Five of these cut the grass under a robotic mower, which makes 100,000 a year. Each swings freely on a fixed shoulder 6 mm in diameter and 1.4 mm long, between a 10 mm screw head and a flat carrier. The shoulder's axis is 81.6 mm from the spindle, which turns at 2,800 rpm, and the carrier's edge is at 92 mm. The blade has to cut a circle of 210 mm; the nearest fixed wall is at 111 mm. It meets wet grass, sand and the odd stone, and should give the owner a second life before it is replaced.

A light blade does least harm when it hits something, so this is a strip of 35 x 18 x 0.76 mm, about 3.2 g. Type 420 stainless hardens enough to hold an edge and stands the wet. At this quantity a compound die blanks and pierces it in one stroke; hardening and grinding follow.

The hole is 6.2 mm for the 6 mm shoulder, and the thickness leaves 0.64 mm of play along it, so the blade swings even when dirty. From hole to tip is 23 mm, which puts the outer corners on the 105 mm radius.

Both long edges are ground at 20 degrees down to a 0.1 mm land. When one is dull, the owner turns the blade over and the other leads. The spin pulls with 24 N; over the 7.8 mm² left beside the hole that is only 3 MPa.

CAD program (CadQuery, mm):

```python
"""Blade, built about the middle of its hole, with its flat face on z = 0. The tip points to +x; the spindle lies 81.6 mm toward -x."""

import math
import cadquery as cq

BLADE_L, BLADE_W, BLADE_T, BLADE_HOLE, BLADE_TIP, BLADE_BEVEL, BLADE_LAND, BLADE_CORNER = 35, 18, 0.76, 6.2, 23, 20, 0.1, 0.6


def tan(degrees):
    return math.tan(math.radians(degrees))


run, land = (BLADE_T - BLADE_LAND) / tan(BLADE_BEVEL), BLADE_W / 2

outline = (
    cq.Workplane("XY")
    .box(BLADE_L, BLADE_W, 1, centered=(False, True, False))
    .edges("|Z")
    .fillet(BLADE_CORNER)
    .translate((BLADE_TIP - BLADE_L, 0, 0))
)

blade = (
    cq.Workplane("YZ", origin=(BLADE_TIP - BLADE_L, 0, 0))  # sketches of (y, z), heights are x
    .polyline([
        (land, 0), (land, BLADE_LAND), (land - run, BLADE_T),
        (run - land, BLADE_T), (-land, BLADE_LAND), (-land, 0),
    ])
    .close()
    .extrude(BLADE_L)
    .intersect(outline)
    .cut(cq.Workplane("XY").circle(BLADE_HOLE / 2).extrude(BLADE_T))
)

result = blade
```
